- Stops a crank-driven arm from falling over when no tray holds its upper end.
- Stands on the outside of a steel wall 1.5 mm thick, over a 4.5 mm hole that can be reached from inside.
- The arm is anodised aluminium. It swings parallel to the wall, between 18.5 and 24.8 mm from it, and comes to rest with its edge 5 mm from the hole's axis.
- A cover's lip hangs 6 mm above that axis, close to the wall.
- The arm may slide on it while the crank turns. Allow 35 N sideways if it jams.
- The arm's black finish must not be scratched. Splashes of buffer.
- Two per instrument, 1,000 a year.

The arm's edge fixes the radius at 5 mm, which also passes 1 mm under the lip. A plain round peg therefore does the job and needs no setting to an angle.

Acetal is softer than the anodised arm and slides on it dry. The peg is cut from 10 mm bar, faced, drilled and tapped, with 0.5 mm chamfers at both ends.

It is 27.5 mm long, so it reaches 2.7 mm past the arm's far face. A blind M4 thread 10 mm deep takes a screw from inside the wall and leaves the outer end closed.

A jam puts 35 N at 21.6 mm from the wall, or 760 N mm. On the root section, 10 mm with a 4 mm hole, that is about 8 MPa.

CAD program (CadQuery, mm):

```python
"""Arm rest."""

import cadquery as cq

PITCH = {2: 0.4, 3: 0.5, 4: 0.7, 6: 1}
EDGE = 0.5
REST = 10
REST_LONG = 27.5
REST_THREAD = 10


def tapped(size, depth):
    """A blind thread, drilled three pitches deeper."""
    drill = cq.Workplane("XY").circle((size - PITCH[size]) / 2).extrude(depth + 3 * PITCH[size])
    return cq.Workplane("XY").circle(size / 2).extrude(depth).union(drill)


rest = (
    cq.Workplane("XY")
    .circle(REST / 2)
    .extrude(REST_LONG)
    .faces("<Z or >Z")
    .edges()
    .chamfer(EDGE)
    .cut(tapped(4, REST_THREAD))
)

result = rest
```
